- A one-way exhaust valve: it lets gas out of a vacuum pump stage and shuts against oil and air.
- Datum: centre of the row of ports; v is measured across the row.
- Seat: flat steel, 338 mm long, ending at v = +35. Fourteen 18 mm ports at 22 mm pitch on v = 0.
- Clamping: five M6 screws at 76 mm pitch on v = +26, each inside a spacer 12 mm in diameter and 2.5 mm high.
- A steel stop lies on the spacers. It is flat down to v = +14 and then bends away from the seat by 20°.
- An oil block stands beside the ports near one end, with its edge at v = -17. The valve must not touch it.
- Opens up to 14 times a second; 1 bar holds it shut.
- Flooded with mineral oil, up to 80 °C.
- Annual quantity 400.

Fourteen strokes a second under oil suit a part with no hinge to wear, so the valve is a strip of NBR that bends at its root. It is die cut from 3 mm sheet, 338 x 48 mm.

The free edge lies at v = -13. That laps the ports by 4 mm and leaves 4 mm to the oil block. Clamping and heat spread the rubber by an estimated 2.2 mm, so about 1.8 mm remains; this is to be checked on the first valves.

The five holes are 12 mm, to fit round the spacers. The screws then tighten on steel, and the root is squeezed from 3 to 2.5 mm, or 17%, however hard they are turned.

Shut, each port loads the rubber with 0.1 x π x 9² = 25 N over an 18 mm span. Open, the strip lies back on the 20° stop, which limits its bend.

The part in CadQuery (millimetres):

```python
"""First flap."""

import cadquery as cq

FIRST_VALVE = dict(length=338, screws=5, pitch=76)
VALVE_CORNER = 3
SEAT_HIGH = 35
FLAP_ROW = 26
FLAP_T = 3
FLAP_LOW = -13
FLAP_SPACER_D = 12

valve = FIRST_VALVE

flap = (
    cq.Workplane("XY", origin=(0, (SEAT_HIGH + FLAP_LOW) / 2, 0))
    .box(valve["length"], SEAT_HIGH - FLAP_LOW, FLAP_T, centered=(True, True, False))
    .edges("|Z")
    .fillet(VALVE_CORNER)
    .faces(">Z")
    .workplane(origin=(0, FLAP_ROW, FLAP_T))
    .rarray(valve["pitch"], 1, valve["screws"], 1)
    .hole(FLAP_SPACER_D)
)

result = flap
```
